The casing encloses a plug-in 120 V solenoid coil against splashes. Datum: tube axis; z = 0 at the valve body's end face, outward positive; y up; mm.

- Inside: yoke, 42.4 wide, 38 high, z = 4.5 to 42.5, round a 34 mm winding; terminal carrier, 16 wide, up to y = 35.
- Blades, 2.4 × 1, at x = ±5, y = 32, reach z = -12 through 5.7 mm holes in an earthed box wall, which ends at z = -3.8. O-rings, 5 × 2, seat at z = -1.5.
- The box's recess is 28.7 wide, with its roof at y = 39.
- The coil slides over a 22 mm tube and a collar, 27 × 4. A nut with a 22 × 2 O-ring bears at z = 44.
- Manifold at y = -24; neighbouring valves at 50 pitch. A 27 mm conduit fitting at y = 51.8 stays on during coil changes.

Up to 15 W, continuously. 40,000 a year.

Splashes must not reach the winding, so winding, yoke and blades are moulded over in one shot of epoxy compound. It also carries heat outward better than trapped air would.

The block is 46 mm wide and 44.5 mm high. That leaves 4 mm to the next valve's coil and 1.75 mm above the manifold, with 1.4 to 1.7 mm of resin over the yoke's sides. Above and below, the winding lies under more than 4.8 mm. The walls taper 0.6° for release.

A shoulder 28 mm wide covers the terminals. It fits the box's recess, which keeps the coil from turning with the nut. Its top is at y = 38, just under the conduit fitting at 38.3, so the coil can be drawn off beneath it.

Round each blade a 5 mm sleeve projects 6 mm and ends 2.2 mm beyond the earthed wall. The flat face round the sleeves squeezes the O-rings by 25%. A 28 mm recess, 4.5 mm deep, clears the collar.

CAD program (build123d, mm):

```python
"""Coil casing."""

from math import radians, tan
from build123d import *

TUBE_D = 22
COLLAR_D = 27
COIL_L, COIL_W, COIL_H = 44, 46, 44.5
SHOULDER_W, SHOULDER_H, SHOULDER_L, SHOULDER_SLOPE = 28, 38, 23.5, 30
YOKE_Z, YOKE_L, YOKE_W, YOKE_H, YOKE_T, YOKE_R, YOKE_SLIT, COIL_BORE = 4.5, 38, 42.4, 38, 2.8, 1, 1.6, TUBE_D + 0.5
BOBBIN_Z, WINDOW_L, BOBBIN_PLAY = YOKE_Z + YOKE_T, YOKE_L - 2 * YOKE_T, 0.2
BOBBIN_L, BARREL_D, WINDING_D, FLANGE_D, FLANGE_T = WINDOW_L - BOBBIN_PLAY, 24.5, 34, 34.8, 1.1
CARRIER_W = 16
CARRIER_H = 35
CARRIER_T = 2.2
LEDGE = 1.5
PIN_PITCH, PIN_H, PIN_W, PIN_T, PIN_OUT, TAIL_W, TAIL_L = 10, 32, 2.4, 1, 12, 1.5, 6.5
SLEEVE_D = 5
SLEEVE_L = 6
PINS = [(s * PIN_PITCH / 2, PIN_H) for s in (1, -1)]
UP = (Align.CENTER, Align.CENTER, Align.MIN)
CUT = Mode.SUBTRACT


def slope(length, degrees):
    return length * tan(radians(degrees))


def turned(*points, mode=Mode.ADD):
    """Revolves a half section of (radius, z) points about z."""
    with BuildSketch(Plane.XZ) as section:
        Polygon(*points, align=None)
    revolve(section.sketch, Axis.Z, mode=mode)


def drafted(plane, length, degrees, mode=Mode.ADD):
    """Extrudes the last sketch from its plane, with walls that lean inward."""
    for prism in extrude(amount=length, mode=Mode.PRIVATE).solids():
        walls = prism.faces() - prism.faces().filter_by(plane)
        add(prism.draft(walls, plane if length > 0 else -plane, degrees), mode=mode)


def winding_room(d, mode):
    lean = slope((d - BARREL_D) / 2, 1)
    turned((BARREL_D / 2, CARRIER_T), (d / 2, CARRIER_T - lean), (d / 2, BOBBIN_L - FLANGE_T + lean), (BARREL_D / 2, BOBBIN_L - FLANGE_T), mode=mode)


def bobbin_outside(length):
    with BuildPart() as bobbin:
        Cylinder(FLANGE_D / 2, length, align=UP)
        Box(CARRIER_W, CARRIER_H, CARRIER_T, align=(Align.CENTER, Align.MIN, Align.MIN))
        with Locations((0, YOKE_H / 2)):  # the ledge rests on the yoke and keeps the bobbin from turning
            Box(CARRIER_W, CARRIER_H - YOKE_H / 2, LEDGE, align=(Align.CENTER, Align.MIN, Align.MAX))
        winding_room(3 * CARRIER_H, CUT)
        Hole(COIL_BORE / 2)
    return bobbin.part


def make_winding():
    with BuildPart() as winding:
        winding_room(WINDING_D, Mode.ADD)
    return winding.part


def yoke_blank():
    """A closed frame, wound from strip."""
    with BuildPart() as frame:
        with BuildSketch(Plane.XZ), Locations((0, YOKE_L / 2)):
            RectangleRounded(YOKE_W, YOKE_L, YOKE_R + YOKE_T)
            RectangleRounded(YOKE_W - 2 * YOKE_T, WINDOW_L, YOKE_R, mode=CUT)
        extrude(amount=YOKE_H / 2, both=True)
        with Locations((0, YOKE_H / 2)):  # slits, so that the yoke is no shorted turn
            Box(YOKE_SLIT, YOKE_H - COIL_BORE + 2, YOKE_L, align=UP, mode=CUT)
    return frame.part


def make_yoke():
    with BuildPart() as yoke:
        add(yoke_blank())
        Hole(COIL_BORE / 2)
    return yoke.part


def make_coil_pin():
    """A flat blade along y, with a shoulder on y = 0; its tail is pressed through the bobbin and takes the wire."""
    half, tip = PIN_W / 2, LEDGE - BOBBIN_Z - PIN_OUT
    with BuildPart() as pin:
        with BuildSketch():
            Polygon((0, tip), (half - 0.5, tip), (half, tip + 0.8), (half, 0), (TAIL_W / 2, 0), (TAIL_W / 2, TAIL_L - 0.6),
                    (TAIL_W / 2 - 0.2, TAIL_L), (0, TAIL_L), align=None)
            mirror(about=Plane.YZ)
        extrude(amount=PIN_T)
    return pin.part


PIN_PLACES = [Pos(x, y + PIN_T / 2, BOBBIN_Z - LEDGE) * Rot(90, 0, 0) for x, y in PINS]


def coil_inserts():
    """What the casing is moulded over; the bobbin's slots for the winding's leads are taped shut, so they are not drawn, and its play takes no resin"""
    gate_scar = Pos(-1, -FLANGE_D / 2 - 0.2) * Solid.make_box(2, 0.5, 0.95)
    return [*[Pos(0, 0, BOBBIN_Z) * part for part in (bobbin_outside(WINDOW_L), gate_scar, make_winding())],
            Pos(0, 0, YOKE_Z) * make_yoke(), *[place * make_coil_pin() for place in PIN_PLACES]]


def coil_outside():
    with BuildPart() as coil:
        with BuildSketch() as section:
            Rectangle(COIL_W, COIL_H)
            fillet(section.vertices(), 1.4)
        drafted(Plane.XY, COIL_L, 0.6)
        fillet(coil.edges().group_by(Axis.Z)[-1], 0.6)
        with BuildPart() as shoulder:
            with BuildSketch(), Locations((0, COIL_H / 2 - 2)):
                Rectangle(SHOULDER_W, SHOULDER_H - COIL_H / 2 + 2, align=(Align.CENTER, Align.MIN))
            drafted(Plane.XY, COIL_L, 0.6)
            split(bisect_by=Plane(Pos(0, COIL_H / 2, SHOULDER_L) * Rot(-SHOULDER_SLOPE, 0, 0)), keep=Keep.BOTTOM)
            fillet([e for e in shoulder.edges() if e.center().Z > 1 and e.center().Y > COIL_H / 2], 1)
        fillet([e for e in coil.edges() if abs(e.center().Y - COIL_H / 2) < 0.5 and abs(e.center().X) < SHOULDER_W / 2
                and 1 < e.center().Z < SHOULDER_L + 1], 1.5)
        with BuildSketch(), Locations(*PINS):  # sleeves that insulate the pins in the box's wall
            Circle(SLEEVE_D / 2)
        drafted(Plane.XY, -SLEEVE_L, 0.6)
        turned((0, 0), (COLLAR_D / 2 + 0.5, 0), (COLLAR_D / 2 + 0.4, YOKE_Z), (COIL_BORE / 2, YOKE_Z), (COIL_BORE / 2, YOKE_Z + YOKE_L),
               (COIL_BORE / 2 + 0.05, COIL_L), (0, COIL_L), mode=CUT)
    return coil.part


with BuildPart() as casing:
    add(coil_outside())
    add(coil_inserts(), mode=CUT)

result = casing.part
```
